A rubber tyre and a steel shaft need a wheel between them, for a small indoor robot. z = 0 is the tyre's middle, with z pointing away from the robot.

Shaft: 2.99 mm, 2.5 over its flat. The flat starts at z −4.85 with a round run-out of 0.5 mm radius, and the shaft ends at z 1.75, the last 0.5 mm chamfered. The bearing boss behind it, 6.6 across, ends at z −5.65 and mustn't be touched. The shaft, and the wheel with it, can slide 0.32 mm toward the boss, and up to 0.35 mm more where the gearhead's seven moulded lengths are each 0.05 mm off.

Tyre: 34 mm outside, 6.5 wide, with a 27 mm bore that is to be stretched by 1 mm. Inside it is a groove 0.8 deep, 2 wide at its mouth and 1 at its bottom. It must not creep off sideways.

The wheel goes on and off by hand with about 30 N, without wobble. It carries 0.046 N m and, on landing, 55 N upward. Keep it light. 20,000 a year.

ABS suits this: tough, light, and it yields enough for a push fit. The rim is 28 across and 6 wide, which stretches the tyre by the wanted 1 mm, and a rib 0.8 high fills its groove. The mould parts at that rib, so the rim's parting line and the gate are hidden under the tyre.

A 7 mm hub reaches back to z −5.15, half a millimetre short of the boss, so the bore uses the whole flat. With the shaft slid fully in, 0.18 mm of that gap is left at nominal sizes. That isn't enough: the gearhead's tolerances can take 0.35 mm, and then the hub rubs on the boss. The hub must end 0.3 mm shorter, at z −4.85, where the flat starts (HUB_Z 13.9, with FLAT_Z kept at 13.9). The gap is then 0.8 mm, of which 0.8 − 0.32 − 0.35 = 0.13 mm is left at worst, and the bore still uses the whole flat. Three lens-shaped windows take out weight. The mould's halves meet midway through them, and a fine line shows there.

The bore is 3.09, 0.1 mm free on the shaft, with a flat to carry the torque. Two crush ribs at 60 degrees either side of the point opposite the flat close in to 2.89 and press the shaft against it, which removes the wobble. They grip over only 3.5 mm and start with a ramp, so the wheel enters freely. The 30 N is to be tested on moulded parts.

The model, in FreeCAD:

```python
"""Wheel centre. z = 0 is the tyre's middle; constants ending in _Z count from the motor's face, at z -18.75."""

import FreeCAD as App
import Part
from FreeCAD import Vector
from math import degrees, radians, sqrt, tan

LEAD_IN, DRAFT = 0.3, 1
SHAFT_D, SHAFT_FLAT, SHAFT_END_Z, SHAFT_LEAD = 2.99, 2.5, 20.5, 0.5  # 3 mm D shaft; its chamfer reaches the flat
TYRE_W = 6.5
RIM_D, RIM_W = 28, 6
RIB_H, RIB_W = 0.8, 2  # keeps the tyre on the rim
WINDOWS, LENS_OUTER_R, LENS_INNER_R, LENS_AT, LENS_TIP_R, LENS_EDGE = 3, 10.5, 11, 15.2, 1.2, 0.5
HUB_D, HUB_Z, TYRE_Z = 7, 13.6, 15.5
WHEEL_Z = TYRE_Z + TYRE_W / 2
BORE_PLAY, CRUSH_W, CRUSH, CRUSH_ANGLE = 0.1, 0.2, 0.1, 60  # two crush ribs press the shaft against the bore's flat
CRUSH_L, CRUSH_RAMP = 3.5, 0.6  # the wheel starts freely, and goes on and off with 30 N
FLAT_Z, FLAT_R = HUB_Z + LEAD_IN, 0.5  # the flat's round run-out stops the wheel; the same round leads the bore's flat in
ORIGIN, AXIS = Vector(0, 0, 0), Vector(0, 0, 1)


def slope(angle):
    return tan(radians(angle))


def flat_outline(start, end):
    """What the 3 mm D shaft lacks toward +y, seen along x, between two heights."""
    near = SHAFT_FLAT - SHAFT_D / 2
    far = near + 2 * FLAT_R
    inset = FLAT_R * (1 - sqrt(0.5))
    a, b = Vector(0, near, start + FLAT_R), Vector(0, near + FLAT_R, start)
    corner = Part.Arc(a, Vector(0, near + inset, start + inset), b).toShape()
    sides = Part.makePolygon([b, Vector(0, far, start), Vector(0, far, end), Vector(0, near, end), a])
    return Part.Face(Part.Wire([corner] + sides.Edges))


def section(points):
    """A face in the XZ plane from its (radius, z) corners."""
    return Part.Face(Part.makePolygon([Vector(r, 0, z) for r, z in points + points[:1]]))


def lens(z):
    """A window's outline at height z; the draft widens it away from z = 0."""
    grow = abs(z) * slope(DRAFT)
    outer, inner = Vector(0, 0, z), Vector(0, -LENS_AT, z)  # centres of the long arcs
    to_outer, to_inner = LENS_OUTER_R - LENS_TIP_R, LENS_INNER_R - LENS_TIP_R
    y = -(to_outer**2 - to_inner**2 + LENS_AT**2) / (2 * LENS_AT)
    tip = Vector(sqrt(to_outer**2 - y**2), y, z)
    u, v = (tip - outer).normalize(), (tip - inner).normalize()
    a = outer + u * (LENS_OUTER_R + grow)
    b = tip + (u + v).normalize() * (LENS_TIP_R + grow)
    c = inner + v * (LENS_INNER_R + grow)
    a2, b2, c2 = [Vector(-p.x, p.y, p.z) for p in (a, b, c)]
    arcs = [
        Part.Arc(a, b, c),
        Part.Arc(c, Vector(0, -LENS_AT + LENS_INNER_R + grow, z), c2),
        Part.Arc(c2, b2, a2),
        Part.Arc(a2, Vector(0, -LENS_OUTER_R - grow, z), a),
    ]
    return Part.Wire([arc.toShape() for arc in arcs])


rim, face, hub, hub_end = RIM_D / 2, RIM_W / 2, HUB_D / 2, HUB_Z - WHEEL_Z
edge, hub_root = rim - face * slope(DRAFT), hub - (hub_end + face) * slope(DRAFT)
mouth, crest, grip_z = (SHAFT_D + BORE_PLAY) / 2, (SHAFT_D - CRUSH) / 2, SHAFT_END_Z - SHAFT_LEAD - CRUSH_L - WHEEL_Z
flat, rib_arc = flat_outline(FLAT_Z - WHEEL_Z, face), degrees(CRUSH_W / crest)

wheel = section([
    (mouth + LEAD_IN, hub_end), (hub, hub_end), (hub_root, -face), (edge, -face),
    (rim, -RIB_W / 2), (rim + RIB_H, -RIB_W / 4), (rim + RIB_H, RIB_W / 4), (rim, RIB_W / 2), (edge, face),
    (mouth, face), (mouth, hub_end + LEAD_IN),  # for a 3 mm D shaft
]).revolve(ORIGIN, AXIS, 360)

window = Part.makeLoft([lens(-face), lens(0), lens(face)], True, True)
wheel = wheel.cut([window.rotated(ORIGIN, AXIS, i * 360 / WINDOWS) for i in range(WINDOWS)])
# the windows' edges on both sides; the other edges there are full circles
window_edges = [e for e in wheel.Edges if len(e.Vertexes) == 2 and abs(abs(e.CenterOfMass.z) - face) < 0.01]
wheel = wheel.makeFillet(LENS_EDGE, window_edges)

additions = [flat.translated(Vector(-mouth, 0, 0)).extrude(Vector(2 * mouth, 0, 0))]
crush_rib = section([
    (mouth + BORE_PLAY, grip_z - 2 * CRUSH_RAMP), (mouth + BORE_PLAY, face), (crest, face), (crest, grip_z),
]).revolve(ORIGIN, AXIS, rib_arc)
for side in (-1, 1):  # crush ribs
    additions.append(crush_rib.rotated(ORIGIN, AXIS, side * CRUSH_ANGLE - 90 - rib_arc / 2))

result = wheel.fuse(additions).removeSplitter()
Part.show(result)
```
